The stator of a small servo motor is a ring of twelve tooth stacks, each 28 mm long. They are wound singly, then closed into a ring. Design the sheet they are built from.

- Rotor: 8 poles, 28.6 mm across, up to 4500 rpm. Its magnets give about 0.9 T in the gap.
- Frame: aluminium, bore 52.00 mm, shrunk on hot. It must still grip by 0.04 mm at 90 C, having lost 0.04 since 20 C.
- Coil: 58 turns of 0.52 mm wire; its bed is 7.02 mm wide along the tooth, with 0.2 mm film at each end.
- An end insulator enters the stack with a 1.4 mm peg, 24.25 mm from the axis on the tooth's middle line.
- Neighbouring stacks must line up as the ring closes.
- The sheets of a stack must hold together for winding.

Yearly need: 33.6 million sheets.

Eight poles at 4500 rpm mean 300 Hz, so the iron is thin: 0.5 mm M400-50A, stamped in a progressive die.

The bore is 29.2 mm, 0.3 a side from the rotor. One tooth gathers flux over 7.6 mm of it. At 0.9 T, a tooth 4.6 mm wide runs at 1.5 T. With three teeth to two poles, a joint in the yoke carries up to 0.58 of a tooth's flux, and its 2.4 mm there runs at 1.6 T. That is near saturation, but only at the joints: beside the tooth the yoke is 3.1 mm thick. Between tip and yoke 7.45 mm are free, for the coil's bed and both films. The tips close the slot to 0.76 mm, which costs nothing because the tooth is wound in the open.

The back lies on a 52.08 mm circle, for the shrink fit. A 0.8 mm tongue on one edge enters a groove in the next sheet with 0.01 mm a side. Two half-sheared pegs, 1.2 mm across, lock each sheet into the one before. If every sheet had them, the die would also lock each stack to the next. So in one sheet of every 56, the one at the stack's peg end, a separate punch pierces two 1.2 mm holes in their place, and the next sheet's pegs grip in these. The model has both sheets: end_lamination is this one, and result is the other 55. The 1.5 mm pilot hole serves the die first and the insulator's peg later. The back also has a small dovetail notch.

The model, in FreeCAD:

```python
"""Tooth lamination."""

import math
import FreeCAD as App
import Part
from FreeCAD import Vector

TEETH = 12
CORE_D = 52
CORE_GRIP = 0.08  # shrink fit in the frame; half of it is left at 90 C
BORE_D = 29.2
SHEET_T = 0.5
TOOTH_W = 4.6
YOKE_Y = 22.8  # flat inner side of the yoke
TIP_Y = 15.35  # where the tooth widens to its tips
TIP_ANGLE = 13.5
TIP_T = 0.5  # the die needs one sheet thickness
TONGUE_R, TONGUE_D, TONGUE_OUT = 24.8, 0.8, 0.2
DOVETAIL = (0.8, 1.2, 0.5)  # mouth, floor, depth
INTERLOCK_D, INTERLOCK_H, INTERLOCK_GRIP = 1.2, 0.25, 0.01  # half-sheared pegs, by which the die locks each sheet into the one before
TOOTH_INTERLOCKS = [(0, 17), (0, 21.5)]
PILOT_HOLE, PILOT_XY = 1.5, (0, 24.25)  # for the die's pilot, and then for the insulator's peg


def polar(radius, angle):
    return radius * math.cos(math.radians(angle)), radius * math.sin(math.radians(angle))


def slope(angle):
    return math.tan(math.radians(angle))


def arc(*points):
    return Part.Arc(*[Vector(x, y, 0) for x, y in points]).toShape()


def lines(*points):
    return Part.makePolygon([Vector(x, y, 0) for x, y in points]).Edges


def sheet_of(edges):
    return Part.Face(Part.Wire(edges)).extrude(Vector(0, 0, SHEET_T))


def slot(distance, width, angle):
    """A slot across the side of the yoke at this angle."""
    x, r = distance / 2, width / 2
    shape = sheet_of(
        lines((-x, -r), (x, -r))
        + [arc((x, -r), (x + r, 0), (x, r))]
        + lines((x, r), (-x, r))
        + [arc((-x, r), (-x - r, 0), (-x, -r))]
    )
    shape.translate(Vector(0, TONGUE_R, 0))
    shape.rotate(Vector(0, 0, 0), Vector(0, 0, 1), angle)
    return shape


def tooth_sheet():
    half, back, bore = 180 / TEETH, (CORE_D + CORE_GRIP) / 2, BORE_D / 2
    yoke_x = YOKE_Y * slope(half)
    tip, tip_back = polar(bore, 90 - TIP_ANGLE), polar(bore + TIP_T, 90 - TIP_ANGLE)
    mouth, floor, depth = DOVETAIL
    right = [tip, tip_back, (TOOTH_W / 2, TIP_Y), (TOOTH_W / 2, YOKE_Y), (yoke_x, YOKE_Y), polar(back, 90 - half)]
    left = [(-x, y) for x, y in reversed(right)]
    sheet = sheet_of(
        lines(*right)
        + [arc(right[-1], (0, back), left[0])]
        + lines(*left)
        + [arc(left[-1], (0, bore), right[0])]
    )
    top = mouth - floor / 2  # the dovetail's sides run on past the back
    sheet = sheet.cut(sheet_of(lines((-top, back + depth), (-floor / 2, back - depth), (floor / 2, back - depth), (top, back + depth), (-top, back + depth))))
    sheet = sheet.fuse(slot(2 * TONGUE_OUT, TONGUE_D, half)).removeSplitter()
    return sheet.cut(slot(2 * TONGUE_OUT, TONGUE_D + 0.02, -half))


def interlocked(sheet, interlocks):
    """A sheet with a pit below and a peg above at each interlock."""
    for x, y in interlocks:
        sheet = sheet.cut(Part.makeCylinder(INTERLOCK_D / 2, INTERLOCK_H, Vector(x, y, 0)))
        sheet = sheet.fuse(Part.makeCylinder((INTERLOCK_D + INTERLOCK_GRIP) / 2, INTERLOCK_H, Vector(x, y, SHEET_T)))
    return sheet.removeSplitter()


lamination = interlocked(tooth_sheet(), TOOTH_INTERLOCKS)
lamination = lamination.cut(Part.makeCylinder(PILOT_HOLE / 2, SHEET_T + 2, Vector(*PILOT_XY, -1)))

result = lamination
Part.show(result)
```
